Two small motors lie side by side in a robot's gearbox, which holds only the front 12 mm of their cans. I need one piece that ties the cans together behind that, so that they neither rattle nor spread when someone tugs a lead.

Take the point midway between the two axes as datum. The axes are parallel, 8.1 mm to each side. Each can is 20.1 mm round with two flats 15.1 mm apart, and the flats face each other across the middle. Behind the gearbox 8 mm of plain can is left. Sprung tabs, 15.75 mm out from the middle and 7 mm high, run back along the outer flats and must stay free to bend outward. The piece goes on from the rear by hand, after the motors. Pupils should still see the motors. Indoors; 20,000 a year.

Only 1.1 mm is free between the facing flats, so the band is two pairs of jaws on a 1 mm web that passes through that gap without touching.

The jaws hug the round parts of the cans above and below. They are bored to a radius of 10.01 mm against the cans' 10.05, tight enough to stop a rattle and still go on by hand. They end 12.5 mm from the middle, 4.4 mm past each axis and well short of the sprung tabs.

Clear polycarbonate keeps the motors in sight and is stiff enough at 1.2 mm. The band is 6 mm long on the 8 mm of can that is free.

It has one section throughout, so a plain two-part mould, parted across the middle, makes it. The leading edge of each bore has a 0.3 mm chamfer to start it on the cans.

CAD program (FreeCAD, mm):

```python
"""Motor band. Two pairs of jaws on a web between the motors; z along them."""

import math
import FreeCAD as App
import Part
from FreeCAD import Vector

THIN_WALL = 1.2
LEAD_IN = 0.3
MOTOR_Y = 8.1
MOTOR_D = 20.1
MOTOR_FLATS = 15.1
BAND_L = 6
BAND_REACH = 12.5
BAND_WEB = 1
BAND_GRIP = 0.04


def motor_plan(more=0):
    """Section of a motor, its flats facing x."""
    r = MOTOR_D / 2 + more
    x = MOTOR_FLATS / 2 + more
    y = math.sqrt(r ** 2 - x ** 2)
    edges = [
        Part.Arc(Vector(x, y, 0), Vector(0, r, 0), Vector(-x, y, 0)).toShape(),
        Part.LineSegment(Vector(-x, y, 0), Vector(-x, -y, 0)).toShape(),
        Part.Arc(Vector(-x, -y, 0), Vector(0, -r, 0), Vector(x, -y, 0)).toShape(),
        Part.LineSegment(Vector(x, -y, 0), Vector(x, y, 0)).toShape(),
    ]
    return Part.Face(Part.Wire(edges))


jaws = motor_plan(THIN_WALL).extrude(Vector(0, 0, BAND_L))
left = jaws.translated(Vector(-MOTOR_Y, 0, -BAND_L / 2))
right = jaws.translated(Vector(MOTOR_Y, 0, -BAND_L / 2))
reach = Part.makeBox(2 * BAND_REACH, 2 * MOTOR_D, BAND_L + 2, Vector(-BAND_REACH, -MOTOR_D, -BAND_L / 2 - 1))
band = left.fuse(right).common(reach).removeSplitter()

# room for a motor, with the lead-in at its low end
grip_r = MOTOR_D / 2 - BAND_GRIP
profile = Part.makePolygon([
    Vector(0, 0, -BAND_L / 2),
    Vector(grip_r + LEAD_IN, 0, -BAND_L / 2),
    Vector(grip_r, 0, -BAND_L / 2 + LEAD_IN),
    Vector(grip_r, 0, BAND_L / 2),
    Vector(0, 0, BAND_L / 2),
    Vector(0, 0, -BAND_L / 2),
])
motor = Part.Face(profile).revolve(Vector(0, 0, 0), Vector(0, 0, 1), 360)
motor = motor.translated(Vector(MOTOR_Y, 0, 0))

# the web stays between the two motors
side = Part.makeBox(BAND_REACH + 1, 2 * MOTOR_D, BAND_L + 2, Vector(BAND_WEB / 2, -MOTOR_D, -BAND_L / 2 - 1))
motor = motor.common(side)
band = band.cut(motor)
band = band.cut(motor.mirror(Vector(0, 0, 0), Vector(1, 0, 0)))

result = band.removeSplitter()
Part.show(result)
```
